- Flat gripper that carries blanks of up to 5 kg into an open die; it should be thin and light.
- Datum: wrist axis, u forward.
- Bolts from below to a plate with M5 threads at u = 50 and 72, 24 mm either side of the middle.
- Eight suction cups on sprung stems M10 x 1, at u = 227, 272, 296 and 347, in two rows 84 mm apart.
- A vacuum manifold hangs below on two posts with M4 threads, at u = 262 and 322 on the middle line.
- A 6 mm hose arrives below near the wrist, passes an in-line filter on top at u = 342 and must get to the manifold's front end below, near u = 384.
- The filter's holder takes one M3 screw, 12 mm outward of the hose. Where the hose goes down through the plate, a snap bush for a 14 mm hole keeps it off the edge.
- Sideways acceleration up to 6 m/s².
- Oil and sheet edges.
- 300 a year.

I cut the gripper from 6 mm aluminium plate by laser, in one flat piece. It tapers from 76 to 60 mm behind the cups, widens to 112 mm where the two rows sit, and narrows again to a 48 mm nose.

The hose would add height on top, so it lies in a 7 mm wide slot along the plate. At u = 391 a 14 mm hole takes it down to the manifold. Two M3 threads hold the filter and a hose cleat.

At the front mounting holes a 5 kg blank gives about 10.5 N m and 28 MPa. Stiffness is the weaker side: over 213 mm the plate bends by about 2 mm. I accept that for a thin front, since the sag repeats with the same blank and the stems are sprung.

The stems pass through 10.3 mm holes and are held by nuts. Round holes are drilled after cutting, corners are rounded to 6 mm, and the plate is anodised.

The model, in FreeCAD:

```python
"""Tool plate."""

import FreeCAD as App
import Part
from FreeCAD import Vector

TOOL_T = 6
TOOL_OUTLINE = [(38, 38), (185, 30), (208, 56), (366, 56), (385, 24), (438, 24)]  # one half
TOOL_SCREWS = [(u, v) for u in (50, 72) for v in (-24, 24)]
STEM_U = (227, 272, 296, 347)
STEM_V = 42
STEMS = [(u, s * STEM_V) for u in STEM_U for s in (-1, 1)]
HOSE_V, HOSE_SLOT, HOSE_HOLE_U, HOSE_HOLE_D, FILTER_U, RAIL_POSTS, TIE_U = 14, (98, 312), 391, 14, 342, (262, 322), 119
CLEAR = {3: 3.4, 4: 4.5, 5: 5.5, 6: 6.6, 8: 9, 10: 11}


def mirrored(half):
    """A closed outline from its half above the x axis."""
    return [(x, -y) for x, y in half] + half[::-1]


def prism(wire, amount):
    return Part.Face(wire).extrude(Vector(0, 0, amount))


def drill(points, d, depth):
    return [Part.makeCylinder(d / 2, depth, Vector(x, y, 0)) for x, y in points]


def slot(start, end, v, width, depth):
    r = width / 2
    return prism(Part.Wire([
        Part.LineSegment(Vector(start, v - r, 0), Vector(end, v - r, 0)).toShape(),
        Part.Arc(Vector(end, v - r, 0), Vector(end + r, v, 0), Vector(end, v + r, 0)).toShape(),
        Part.LineSegment(Vector(end, v + r, 0), Vector(start, v + r, 0)).toShape(),
        Part.Arc(Vector(start, v + r, 0), Vector(start - r, v, 0), Vector(start, v - r, 0)).toShape(),
    ]), depth)


FILTER_SCREW = (FILTER_U, HOSE_V + 12)

outline = [Vector(x, y, 0) for x, y in mirrored(TOOL_OUTLINE)]
plate = prism(Part.makePolygon(outline + outline[:1]), TOOL_T)
plate = plate.makeFillet(6, [e for e in plate.Edges if e.BoundBox.ZLength > TOOL_T / 2])

cuts = drill(TOOL_SCREWS, CLEAR[5], TOOL_T)
cuts += drill(STEMS, 10.3, TOOL_T)
cuts += drill([(u, 0) for u in RAIL_POSTS], CLEAR[4], TOOL_T)
cuts += drill([(HOSE_HOLE_U, HOSE_V)], HOSE_HOLE_D, TOOL_T)
cuts.append(slot(HOSE_SLOT[0], HOSE_SLOT[1], HOSE_V, 7, TOOL_T))  # the hose lies in it
cuts += drill([FILTER_SCREW, (TIE_U, HOSE_V - 9)], 3, TOOL_T)  # tapped M3

result = plate.cut(cuts)
Part.show(result)
```
